- Closes the rear of a motor's stator, lets the rotor in and carries the power connector. Lengths run rearward from the stator joint, angles anticlockwise from the right, seen from the rear.
- Stator: octagon 130 mm across flats. Four M6 socket screws pass through on a 128 mm circle, first at 22.5°, heads seated at 42.5. Two 6 mm pins stand 7 mm out on a 126 mm circle at 67.5° and 247.5°.
- Bearing holder: bolts to the rear face at 50.5 by four M4 on a 90 mm circle at 45°, piloted at 78 mm. The 76.6 mm rotor passes before it.
- Cap: four M4 on a 126 mm circle, first at 67.5°. Two pegs, 4 mm across and 2.5 long, on a 122 mm circle at 0° and 180°. A gasket ring, 105 to 114.5 mm across, keeps water out (IP65).
- Connector: on top, centred at 30.5, four M3 on a 27 mm square, rear shell 25 mm across.
- Coil ends reach radius 54.1 and 18 back; leads lie above them to 34.
- Earth lead: M4 ring terminal, screwed on from inside at 37, 50 mm from the axis at 0°.
- Thermostat: its two wires pass to the cap through a grommet for an 8 mm hole in a 3 mm wall, 46.5 mm from the axis at 180°.
- Loads: 4.2 kN a screw, 200 N at the bearing.
- Made 20,000 times a year.

The connector's pedestal decides how this casting leaves its die. It stands across the draw, so the die parts at 30.5, through the pedestal's middle. The body tapers 0.7° both ways from that line, and a slide from above forms the pedestal's bore and the leads of the M3 holes.

A380 is die-cast with side walls of 4 to 5.5 mm, as the draft runs, and a 5 mm rear wall. The 78 mm opening gives the rotor 0.7 mm all round. It is bored in the same set-up as the joint face and pin holes, because it decides where the rear bearing sits.

Pockets 8 mm deep sink the M6 heads, with bosses beneath them that carry the 4.2 kN. The M4 threads for holder and cap are 9.5 mm deep. Four ribs run from the holder's screws to the outer wall and end above the leads. Inside are also a boss for an earth screw and a hole for a wire grommet.

The part in CadQuery (millimetres):

```python
"""Rear bracket."""

import math
import cadquery as cq

STOCK = 0.8  # on faces that are machined
DRAFT, CORE_DRAFT = 0.7, 2  # outside and inside
WALL = 4.5
RIB = 3.5
LEAD_IN = 0.5
FRAME, FRAME_CORNER = 130, 4  # octagon across flats, radius of its corners
REAR_L = 50.5
TIE_R = 64
TIE_ANGLE = 22.5
TIE_HOLE = 6.6
TIE_BOSS = 6.5
CORNER_R, CORNER_ANGLE, CORNER_BOSS = 63, 67.5, 6  # spring pins and cap screws, in the four corners that the tie bolts leave free
PIN_D = 6
PIN_DEPTH = 8
PIN_DRILL = 5.8
CORNER_CORE = 5.6
PARTING = 30.5  # the die's parting line runs round the body and up the pedestal
FLASH_W, FLASH_H = 0.8, 0.25
POCKET_W, POCKET_DEPTH = 11.4, 8  # for the tie bolts' heads
REAR_WALL, OPENING_D = 5, 78  # the rotor goes in through this opening
POWER_W, POWER_TOP, POWER_BORE, PLINTH_W, PLINTH_TOP = 35, 75.5, (28.5, 28.5), 39, 67
EARTH_AT = (50, 0)
EARTH_SEAT = 37
GROMMET_AT = (-46.5, 0)
GROMMET_HOLE = 8
GROMMET_T = 3
GROMMET_OD = 11
M4_THREAD, M4_DRILL, M3_THREAD, M3_DRILL = 9.5, 11, 7.5, 9.5  # depths of threads and their holes; the cap's four open into the cored corners
HOLDER_EAR_AT = 45
CAP_PEG_H = 2.5
CAP_PEG_R = 61
CAP_PEG_HOLE = 4.5
SHELL_18 = (35, 27, 28.6, 25)
SCREW_BOSS = 4


def tan(degrees):
    return math.tan(math.radians(degrees))


def polar(r, degrees):
    return r * math.cos(math.radians(degrees)), r * math.sin(math.radians(degrees))


def circle_of(r, count, start=0):
    return [polar(r, start + 360 * k / count) for k in range(count)]


def flipped(points):
    """As seen from the front."""
    return [(x, -y) for x, y in points]


def square_of(pitch):
    return circle_of(pitch / math.sqrt(2), 4, 45)


TIES = circle_of(TIE_R, 4, TIE_ANGLE)
CORNERS = circle_of(CORNER_R, 4, CORNER_ANGLE)
REAR_PINS = CORNERS[::2]
CAP_PEGS = circle_of(CAP_PEG_R, 2)
HOLDER_EARS = circle_of(HOLDER_EAR_AT, 4, 45)


def rearward(z):
    return cq.Workplane("XY", origin=(0, 0, z))


def forward(z):
    """A plane across the axis that looks to the front; its y points down."""
    return cq.Workplane(cq.Plane((0, 0, z), (1, 0, 0), (0, 0, -1)))


def upward(y):
    """A level plane on the pedestal."""
    return cq.Workplane(cq.Plane((0, y, PARTING), (1, 0, 0), (0, 1, 0)))


def downward(y):
    """A level plane that looks down into the pedestal."""
    return cq.Workplane(cq.Plane((0, y, PARTING), (1, 0, 0), (0, -1, 0)))


def octagon(across):
    points = circle_of(across / 2 / math.cos(math.radians(22.5)), 8, 22.5)
    return cq.Sketch().polygon(points + points[:1]).vertices().fillet(FRAME_CORNER)


def pedestal_outline(width, corner):
    """A rounded square that is widest on the parting line."""
    a, b = width / 2, width / 2 * (1 - tan(1))
    points = [(a, 0), (b, a), (-b, a), (-a, 0), (-b, -a), (b, -a), (a, 0)]
    return cq.Sketch().polygon(points).vertices("<Y or >Y").fillet(corner)


def round_holes(plane, centres, section):
    """Round holes as solids, from their outline in radius and depth."""
    hole = cq.Workplane("XZ").polyline(section).close().revolve(360, (0, 0, 0), (0, 1, 0)).val()
    return plane.pushPoints(centres).eachpoint(lambda loc: hole.moved(loc), True)


def tapped(plane, centres, d, pitch, thread, drilled):
    """Blind threads as solids: the thread at its major diameter, then the tap drill's hole and point."""
    core = (d - pitch) / 2
    section = [(0, 0), (d / 2, 0), (d / 2, thread), (core, thread), (core, drilled), (0, drilled + core * tan(20))]
    return round_holes(plane, centres, section)


def pin_holes(plane, centres, d=PIN_D, drill=PIN_DRILL, depth=PIN_DEPTH):
    """Reamed holes for pins."""
    core = drill / 2
    section = [(0, 0), (d / 2 + 0.3, 0), (d / 2, 0.3), (d / 2, depth), (core, depth), (core, depth + 1), (0, depth + 1 + core * tan(20))]
    return round_holes(plane, centres, section)


def rear_room():
    """The hollow for the rear coil ends and the leads, with its bosses and ribs."""
    floor = REAR_L - REAR_WALL
    depth = floor + STOCK
    return (
        rearward(-STOCK).placeSketch(octagon(FRAME - 2 * WALL)).extrude(depth, taper=1.4)
        .faces(">Z").edges().fillet(1)
        .cut(forward(floor).pushPoints(flipped(TIES)).circle(TIE_BOSS + 0.5).extrude(depth, taper=1.4))
        .cut(forward(floor).pushPoints(flipped(TIES)).circle(POCKET_W / 2 + 3).extrude(POCKET_DEPTH, taper=3))
        .cut(forward(floor).pushPoints(flipped(CORNERS)).circle(CORNER_BOSS + 0.8).extrude(depth, taper=1.4))
        .cut(forward(floor).pushPoints(HOLDER_EARS).circle(4.8).extrude(9, taper=3))
        .cut(forward(floor).pushPoints([EARTH_AT]).circle(5).extrude(floor - EARTH_SEAT, taper=3))
        .cut(
            forward(floor)
            .polarArray((HOLDER_EAR_AT + FRAME / 2) / 2, 45, 360, 4)
            .rect(FRAME / 2 - HOLDER_EAR_AT, RIB)
            .extrude(7, taper=3)
        )
        .union(rearward(floor).pushPoints([GROMMET_AT]).circle(GROMMET_OD / 2).extrude(REAR_WALL - GROMMET_T, taper=5))
    )


def pedestal_bore():
    """The way down through the pedestal, between the bosses of the receptacle's screws."""
    mouth = (
        cq.Sketch()
        .rect(*POWER_BORE)
        .push(square_of(SHELL_18[1]))
        .circle(SCREW_BOSS, mode="s")
        .reset()
        .clean()
        .vertices()
        .fillet(1)
    )
    return downward(POWER_TOP + STOCK).placeSketch(mouth).extrude(18, taper=1.5)


# body and pedestal
foot = FRAME / 2 - 2
plinth = (
    upward(foot).placeSketch(pedestal_outline(PLINTH_W, 4.5)).extrude(PLINTH_TOP - foot)
    .faces(">Y").edges().fillet(1.6)
)
bracket = (
    forward(PARTING).placeSketch(octagon(FRAME)).extrude(PARTING, taper=DRAFT)
    .union(rearward(PARTING).placeSketch(octagon(FRAME)).extrude(REAR_L - PARTING, taper=DRAFT))
    .union(rearward(PARTING - FLASH_W / 2).placeSketch(octagon(FRAME + 2 * FLASH_H)).extrude(FLASH_W))
    .union(plinth)
    .union(upward(foot).placeSketch(pedestal_outline(POWER_W, 3)).extrude(POWER_TOP - foot))
    # the parting line runs on up the pedestal
    .union(upward(foot).rect(POWER_W + 2 * FLASH_H, FLASH_W).extrude(POWER_TOP - foot))
)

# cored shapes
end = REAR_L + STOCK
bracket = (
    bracket.cut(rear_room())
    .cut(pedestal_bore())
    .cut(
        rearward(REAR_L - POCKET_DEPTH)
        .polarArray(TIE_R + 5, TIE_ANGLE, 360, 4)
        .slot2D(10 + POCKET_W, POCKET_W)
        .extrude(POCKET_DEPTH + STOCK, taper=-CORE_DRAFT)
    )
    .cut(rearward(-STOCK).pushPoints(CORNERS).circle(CORNER_CORE / 2).extrude(end - M4_DRILL, taper=1.1))
    .cut(forward(end).pushPoints([GROMMET_AT]).circle(GROMMET_HOLE / 2 + 0.1).extrude(REAR_WALL, taper=1.5))
)

# machined shapes
r = OPENING_D / 2
bored = [(0, REAR_L - REAR_WALL), (r, REAR_L - REAR_WALL), (r, REAR_L - LEAD_IN), (r + LEAD_IN, REAR_L), (0, REAR_L)]
bracket = (
    bracket.cut(cq.Workplane("XZ").polyline(bored).close().revolve(360, (0, 0, 0), (0, 1, 0)))
    .cut(rearward(0).pushPoints(TIES).circle(TIE_HOLE / 2).extrude(REAR_L))
    .cut(pin_holes(rearward(0), REAR_PINS))
    .cut(tapped(forward(REAR_L), flipped(CORNERS + HOLDER_EARS), 4, 0.7, M4_THREAD, M4_DRILL))
    .cut(rearward(EARTH_SEAT).pushPoints([EARTH_AT]).circle(2).extrude(REAR_L))  # M4, inside the cap's gasket
    .cut(tapped(downward(POWER_TOP), square_of(SHELL_18[1]), 3, 0.5, M3_THREAD, M3_DRILL))
    .cut(forward(REAR_L).pushPoints(CAP_PEGS).circle(CAP_PEG_HOLE / 2).extrude(CAP_PEG_H + 0.5))
)

result = bracket
```
